Guests press on a touch screen that lies on a robot's plastic roof, tilted 25° and rising towards the front. This part ties it to the metal head plate under the roof. Taking the plate's top as height zero and its two M4 screw holes, 44 mm apart across the robot, as the start forwards, the screen's four 3.5 mm screws, driven up from below, enter the roof's underside 80 mm apart across: one pair 22 mm ahead and 55 mm up, the other 1 mm behind and 44 mm up. The screen's cable comes through a 14 mm hole in the roof between them, 10 mm ahead and 49 mm up, with its plug. A guest may lean with 50 N on the screen's top edge, about 108 mm ahead and 125 mm up. 2,000 a year, indoors and out of sight.

A tilted face, a leg and a level foot can be one strip folded twice, so this is laser-cut 2 mm S235, zinc plated.

The face is 104 × 45 mm and lies flat against the roof's underside. At its lower end the sheet turns 65° into an upright leg, and then 90° forward into the foot. The foot thus lies under the face, over the plate's holes, and carries two M4 clinch nuts for screws from below.

Leaning with 50 N on the top edge bends the foot's fold with about 8 N m. Across 104 mm less two nut holes, 2 mm sheet sees about 130 MPa, even if the roof gave no help. The screen's screws pass 4.2 mm holes and pull roof and screen onto the face together. A 26 mm hole lets the cable through with its plug on.

CAD program (CadQuery, mm):

```python
"""Screen bracket, drawn where it sits in the robot: x forward, y left, z up from the floor.
The brief's start, midway between the plate's two holes and level with its top, is (-121, 0, 759.5) here."""

import math
import cadquery as cq

WALL = 3
TAPPING_HOLE = 4
CLINCH_HOLE = {3: 4.2, 4: 5.4, 5: 6.4, 6: 8.75}
SCREEN_T = 24
SCREEN_TILT = 25
SCREEN_AT = (-95, 0, 846)
SCREEN_SCREWS = [(u, y) for u in (-17, -42) for y in (40, -40)]
SCREEN_CABLE = (-30, 0)
TOP_Z = 757
TOP_T = 2.5
TOP_FACE = TOP_Z + TOP_T
BRACKET_T = 2
SCREEN_FOOT_SCREWS = [(-121, 22), (-121, -22)]


def tan(degrees):
    return math.tan(math.radians(degrees))


SCREEN_PLANE = cq.Plane(SCREEN_AT, xDir=(1, 0, tan(SCREEN_TILT)), normal=(-tan(SCREEN_TILT), 0, 1))
SCREEN_BRACKET_FACE = -SCREEN_T - WALL - BRACKET_T

low, high, half = -54, -9, 52
face = cq.Workplane(SCREEN_PLANE).workplane(offset=SCREEN_BRACKET_FACE).plane


def side(u, w):
    """A point of the tilted sheet, seen from the side as (x, z)."""
    point = face.toWorldCoords((u, 0, w))
    return point.x, point.z


# The upper bend's centre; the lower bend's centre is straight below it
bend_x, bend_z = side(low, -BRACKET_T)
foot_bend_z = TOP_FACE + 2 * BRACKET_T
foot_end = bend_x + 17

# The folded sheet; the inside radius is one thickness
bracket = (
    cq.Workplane("XZ")
    .moveTo(*side(high, 0))
    .lineTo(*side(low, 0))
    .tangentArcPoint((bend_x - BRACKET_T, bend_z), relative=False)
    .lineTo(bend_x - BRACKET_T, foot_bend_z)
    .tangentArcPoint((bend_x, TOP_FACE + BRACKET_T), relative=False)
    .lineTo(foot_end, TOP_FACE + BRACKET_T)
    .lineTo(foot_end, TOP_FACE)
    .lineTo(bend_x, TOP_FACE)
    .tangentArcPoint((bend_x - 2 * BRACKET_T, foot_bend_z), relative=False)
    .lineTo(bend_x - 2 * BRACKET_T, bend_z)
    .tangentArcPoint(side(low, BRACKET_T), relative=False)
    .lineTo(*side(high, BRACKET_T))
    .close()
    .extrude(half, both=True)
    .faces(">X")
    .edges("not |Y")
    .fillet(4)
)

screen_holes = (
    cq.Workplane(face)
    .pushPoints(SCREEN_SCREWS)
    .circle((TAPPING_HOLE + 0.2) / 2)
    .pushPoints([SCREEN_CABLE])
    .circle(26 / 2)
    .extrude(BRACKET_T)
)
foot_holes = (
    cq.Workplane("XY", origin=(0, 0, TOP_FACE))
    .pushPoints(SCREEN_FOOT_SCREWS)
    .circle(CLINCH_HOLE[4] / 2)
    .extrude(BRACKET_T)
)

result = bracket.cut(screen_holes).cut(foot_holes)
```
